In a billet gripper, a motor above a steel top plate turns a bevel gearbox below it. This part holds the gearbox off the plate, round the coupling.

Heights are measured down from the floor of a groove in the plate's underside, on the motor's axis.
- Plate: a centring ring, 41.96 mm in diameter, sticks out 8 mm. The groove is this part's seat and is 76 mm wide.
- Gearbox: 75 mm square top at 35.5 mm, with a 41.96 mm spigot, 8 mm high. Its M8 threads lie at ±30 mm both ways, and its screws come down through the plate.
- Coupling: 34 mm in diameter, turning.
- Jaw slides pass on both sides, 78 mm apart.
- Loads: 60 N m of torque, and up to 18 kN along the groove at 73 mm, when the loaded machine hits its end buffers.
- Gearbox and motor must share one axis. 20 a year.

Alignment decides this part. Ring and gearbox spigot have the same diameter, so a single 42 mm bore right through takes both. It is bored in one pass, and the two ends can't be out of line. It also leaves 4 mm all round the coupling.

The body is a 75 mm square block, 35.5 mm long. It matches the gearbox, drops into the 76 mm groove and stays 1.5 mm off the slides on each side. Four 9 mm holes let the screws run from the plate into the gearbox, so the lantern itself is only squeezed.

The 18 kN at 73 mm is 1.3 kN m, about 11 kN on each of two screws at 60 mm spacing. The block itself sees about 20 MPa in bending, so aluminium 6061 is enough and keeps weight off the ram. It is sawn from square bar, faced, drilled and bored, then faced to length.

The model, in CadQuery:

```python
"""Lantern. Holds the bevel box off the top plate, round the coupling. One bore takes both spigots.
z points up from the plate's upper face, so the groove's floor lies at z = -20."""

import cadquery as cq

BOTH = (-1, 1)
CLEAR = {4: 4.5, 5: 5.5, 6: 6.6, 8: 9, 10: 11, 12: 13.5, 16: 17.5, 24: 26}
LEAD_IN = 1  # at the mouth of every seat
TOP_T = 20
SPINDLE_Z = -93
BEVEL_W = 75
BEVEL_SCREWS = [(i * 30, j * 30) for i in BOTH for j in BOTH]
LANTERN_BORE = 42

BEVEL_TOP = SPINDLE_Z + BEVEL_W / 2

lantern = (
    cq.Workplane("XY", origin=(0, 0, BEVEL_TOP))
    .rect(BEVEL_W, BEVEL_W)
    .circle(LANTERN_BORE / 2)
    .extrude(-TOP_T - BEVEL_TOP)
    .edges("%CIRCLE")
    .chamfer(LEAD_IN)
    .faces(">Z")
    .workplane(origin=(0, 0, -TOP_T))
    .pushPoints(BEVEL_SCREWS)
    .hole(CLEAR[8])
)

result = lantern
```
